Where a carriage passes along a linear slide, a thin steel cover strip rises into it and must be led down again at both ends. Two rollers on one fixed pin do this at each end, so we need 800 a year.

The pin is 4 mm thick and sits between cheeks 76 mm apart. Its axis is 5.5 mm above the top of the lying strip. The strip is 66 mm wide and 0.3 mm thick. The body supports it only from 28 mm off the middle outward; further in there is nothing under it. It presses up lightly. When it lies flat it should have about half a millimetre of air. The carriage runs at 3 m/s, in carton dust, and nobody will oil the pin. The strip must not be scratched.

Acetal runs dry on steel and does not scratch the strip, so no bushes are needed. A diameter of 10 mm leaves 0.5 mm of air above the lying strip.

The roller should press on the outer parts of the strip, which reach over the body, and not on its middle. So it has a tread 20 mm long at the outer end and a thinner neck of 8 mm that reaches to the middle and spaces it from its partner. The tread covers the strip from about 18 mm off the middle past its edge. Each roller is 37.5 mm long, so two of them leave 1 mm between the cheeks.

The bore is 4.1 mm. At 3 m/s the roller turns at 3 / (π × 0.01) = 95 turns a second, which rubs at 1.2 m/s on the pin. The load is light, but wear there has to be tested. It is turned, drilled and parted off from rod.

The part in CadQuery (millimetres):

```python
"""Strip roller."""

import cadquery as cq

ROLLER_D = 10
ROLLER_L = 37.5
ROLLER_TREAD = 20
ROLLER_NECK = 8
ROLLER_BORE = 4.1

result = (
    cq.Workplane("XY")
    .circle(ROLLER_D / 2)
    .extrude(ROLLER_TREAD)
    .faces(">Z")
    .workplane()
    .circle(ROLLER_NECK / 2)
    .extrude(ROLLER_L - ROLLER_TREAD)
    .faces(">Z")
    .workplane()
    .hole(ROLLER_BORE)
)
```
